Bottom closure of a small servo that runs in wet, dusty model cars. Depths are measured down from its joint with the metal band above; y is from the middle of the case.

- Band: 40 x 20 mm outside, 1.5 mm walls, rim plain but for two cuts: the board's seat, 17.6 mm wide and 0.85 deep, which leaves the side walls 1.2 mm thick beside it, and the lead's notch in the middle of the +y end, 6 mm wide inside and 6.8 outside. A rubber strain relief fills the notch and stands 0.4 mm proud until the cap presses it flush; its flange inside the wall reaches x ±3.8 and y 17.6. The cap must centre on the band and seal.
- Screws: four, 2 mm, at x ±7.5, y ±17.5. They bear at depth 4.2 with heads 3.8 mm across and 1.2 high, and leak nothing.
- Motor, y -9.05: 17 mm can down to 2.4, then a 9 mm end cap to 3.6 and two tags to 3.8.
- Circuit board: 17.4 x 15.2 mm, centred at y 7.8, with a 10 mm wide tongue on to y 17.2, lying loose in the band with its underside at the joint. The cap keeps it there; 1 mm wires pass beneath.
- Total depth up to 6.5 mm; nothing, screw heads included, may stand below the base.
- Quantity: 20,000 a year.

A shallow box with bosses suits injection moulding. PA6-GF30 is stiff enough to press on a seal between four screws. The cap is 5.5 mm deep with a 1 mm floor, which leaves 0.9 mm under the motor's end cap. The 1.45 mm side walls are hollowed slightly where the can comes down.

Six lugs, 1.5 mm high, enter the band with 0.15 mm play and centre the cap. A groove 0.38 mm deep in the rim takes a 0.5 mm O-ring, squeezed 24%, and it passes outside the screws. Each screw therefore needs its own seal: a 0.5 mm ring in a 0.4 mm deep gland under the head.

The corners of the foot are set back round the heads, which end 0.1 mm above the base. Four small rests on the side walls come up to the joint and hold the board by its edges, so the wires stay free.

CAD program (CadQuery, mm):

```python
"""Cap. z runs up from its base at z = 0; the joint with the band, from which depths are measured, is at z = 5.5."""

import math
import cadquery as cq

LENGTH, WIDTH, CORNER_R = 40, 20, 1
DRAFT = 1
CAP_H = 5.5
BAND_H = 14.4
DECK_Z = CAP_H + BAND_H
GROOVE_INSET = 0.42
GROOVE_W = 0.62
GROOVE_DEPTH = 0.38
SCREW_X, SCREW_Y = 7.5, 17.5
SCREW_HOLE_D = 2.2
SCREW_BOSS_R = 2
SCREW_PLACES = [(sx * SCREW_X, sy * SCREW_Y) for sx in (-1, 1) for sy in (-1, 1)]
LUG_T, LUG_H, LUG_PLAY = 0.9, 1.5, 0.15  # lugs that locate the cap in the band
SIDE_LUG_Y, SIDE_LUG_L, END_LUG_X, END_LUG_L = -1, 1.6, 4.6, 1.2
LEAD_IN = 0.3
FLOOR_R = 0.3
MODULE_1, MOTOR_PINION_TEETH, WHEEL_1_TEETH = 0.3, 10, 47
MODULE_3, PINION_3_TEETH, OUTPUT_WHEEL_TEETH = 0.5, 10, 32
OUTPUT_Y = 10
CENTRE_Y = OUTPUT_Y - MODULE_3 * (PINION_3_TEETH + OUTPUT_WHEEL_TEETH) / 2
MOTOR_Y = CENTRE_Y - MODULE_1 * (MOTOR_PINION_TEETH + WHEEL_1_TEETH) / 2
BAND_WALL = 1.5
DIE_R = 0.4
CAP_WALL, CAP_FLOOR, CAP_DRAFT, CAP_EDGE_R, RELIEF_R, RELIEF_H, RELIEF_EDGE_R = 1.45, 1, 1.5, 0.8, 2.1, 1.3, 1
SCREW_GLAND_D = 3.2
SCREW_GLAND_H = 0.4
REST_YS, REST_W, REST_L = (2.4, 11.8), 0.6, 1  # these hold the board in its seat
MOTOR_D = 17
MOTOR_L = 18
BRUSH_CAP_H = 1.2


def level(z):
    return cq.Workplane("XY", origin=(0, 0, z))


def case_outline(inset):
    return (
        cq.Sketch()
        .rect(WIDTH - 2 * inset, LENGTH - 2 * inset)
        .vertices()
        .fillet(CORNER_R - inset)
        .reset()
    )


def room_outline(inset):
    """The inside of a case piece, with a screw boss blended into each corner."""
    wall = CAP_WALL + inset
    return (
        cq.Sketch()
        .rect(WIDTH - 2 * wall, LENGTH - 2 * wall)
        .push(SCREW_PLACES)
        .circle(SCREW_BOSS_R + inset, mode="s")
        .reset()
        .clean()
        .vertices()
        .fillet(DIE_R - inset)
        .reset()
    )


def foot_outline(inset):
    """The foot, with its corners set back for the screw heads."""
    side = inset + (CAP_H - RELIEF_H) * math.tan(math.radians(CAP_DRAFT))
    radius = RELIEF_R + inset
    inner = cq.selectors.BoxSelector(
        (-SCREW_X - 1, -SCREW_Y - 1, -1), (SCREW_X + 1, SCREW_Y + 1, 1)
    )
    return (
        cq.Sketch()
        .rect(WIDTH - 2 * side, LENGTH - 2 * side)
        .rarray(2 * (SCREW_X + RELIEF_R), 2 * (SCREW_Y + RELIEF_R), 2, 2)
        .rect(2 * (RELIEF_R + radius), 2 * (RELIEF_R + radius), mode="s")
        .reset()
        .vertices(inner)
        .fillet(radius)
        .reset()
        .vertices(-inner)
        .fillet(RELIEF_EDGE_R - inset)
        .reset()
    )


def drafted(outline, z, depth, draft):
    """A solid that narrows from its outline at z down through depth."""
    inset = depth * math.tan(math.radians(draft))
    top = outline(0).moved(cq.Location((0, 0, depth)))
    return level(z - depth).placeSketch(outline(inset), top).loft()


def round_the_screws(inset):
    """A plate, as deep as the groove, that follows the case and passes outside the four screws."""
    return (
        level(CAP_H - GROOVE_DEPTH)
        .rect(WIDTH - 2 * inset, LENGTH - 2 * inset)
        .extrude(GROOVE_DEPTH)
        .edges("|Z")
        .fillet(WIDTH / 2 - SCREW_X - inset)
    )


def lug_outline(backing=0, spread=0):
    """Six lugs that bear on the band's inside; backing carries them out to the wall."""
    reach = BAND_WALL + LUG_PLAY + LUG_T / 2 - backing / 2
    thickness = LUG_T + backing + 2 * spread
    return (
        cq.Sketch()
        .push([(sx * (WIDTH / 2 - reach), SIDE_LUG_Y) for sx in (-1, 1)])
        .rect(thickness, SIDE_LUG_L + 2 * spread)
        .reset()
        .rarray(2 * END_LUG_X, LENGTH - 2 * reach, 2, 2)
        .rect(END_LUG_L + 2 * spread, thickness)
        .reset()
    )


room = drafted(room_outline, CAP_H, CAP_H - CAP_FLOOR, DRAFT).faces("<Z").edges().fillet(FLOOR_R)
# clears the motor's can
motor_r = MOTOR_D / 2 + LUG_PLAY
motor_depth = CAP_H - (DECK_Z - MOTOR_L + BRUSH_CAP_H - LEAD_IN)
motor = (
    cq.Workplane("XY", origin=(0, MOTOR_Y, CAP_H - motor_depth))
    .circle(motor_r - motor_depth * math.tan(math.radians(DRAFT)))
    .workplane(offset=motor_depth)
    .circle(motor_r)
    .loft()
)
# The corners of the cap that are set back for the screw heads
relief_size = 2 * (2 * RELIEF_R + CAP_FLOOR)
relief = (
    level(0)
    .rarray(2 * (SCREW_X + RELIEF_R), 2 * (SCREW_Y + RELIEF_R), 2, 2)
    .rect(relief_size, relief_size)
    .extrude(RELIEF_H + CAP_FLOOR)
    .edges("|Z")
    .fillet(RELIEF_R + CAP_FLOOR)
)
room = room.union(motor).cut(relief)

# The foot, set back at its corners and blended all round
foot = drafted(foot_outline, RELIEF_H, RELIEF_H, CAP_DRAFT).faces("<Z").edges().fillet(CAP_EDGE_R)
cap = drafted(case_outline, CAP_H, CAP_H - RELIEF_H, CAP_DRAFT).union(foot).cut(room)

# Board rests, lugs, seal groove, screw holes and O-ring glands
spread = (CAP_H - CAP_FLOOR) * math.tan(math.radians(DRAFT))
rests = (
    level(CAP_FLOOR)
    .pushPoints([(sx * (WIDTH / 2 - CAP_WALL), y) for sx in (-1, 1) for y in REST_YS])
    .rect(2 * REST_W + 2 * spread, REST_L + 2 * spread)
    .extrude(CAP_H - CAP_FLOOR, taper=DRAFT)
)
lug_backs = (
    level(CAP_FLOOR)
    .placeSketch(lug_outline(CAP_WALL / 2, spread))
    .extrude(CAP_H - CAP_FLOOR, taper=DRAFT)
)
lugs = (
    level(CAP_H)
    .placeSketch(lug_outline())
    .extrude(LUG_H)
    .faces(">Z")
    .edges()
    .chamfer(LEAD_IN * 2 / 3)
)
groove = round_the_screws(GROOVE_INSET).cut(round_the_screws(GROOVE_INSET + GROOVE_W))
screw_holes = level(RELIEF_H).pushPoints(SCREW_PLACES).circle(SCREW_HOLE_D / 2).extrude(CAP_H - RELIEF_H)
glands = level(RELIEF_H).pushPoints(SCREW_PLACES).circle(SCREW_GLAND_D / 2).extrude(SCREW_GLAND_H)

result = (
    cap.union(rests)
    .union(lug_backs)
    .union(lugs)
    .cut(groove)
    .cut(screw_holes)
    .cut(glands)
)
```
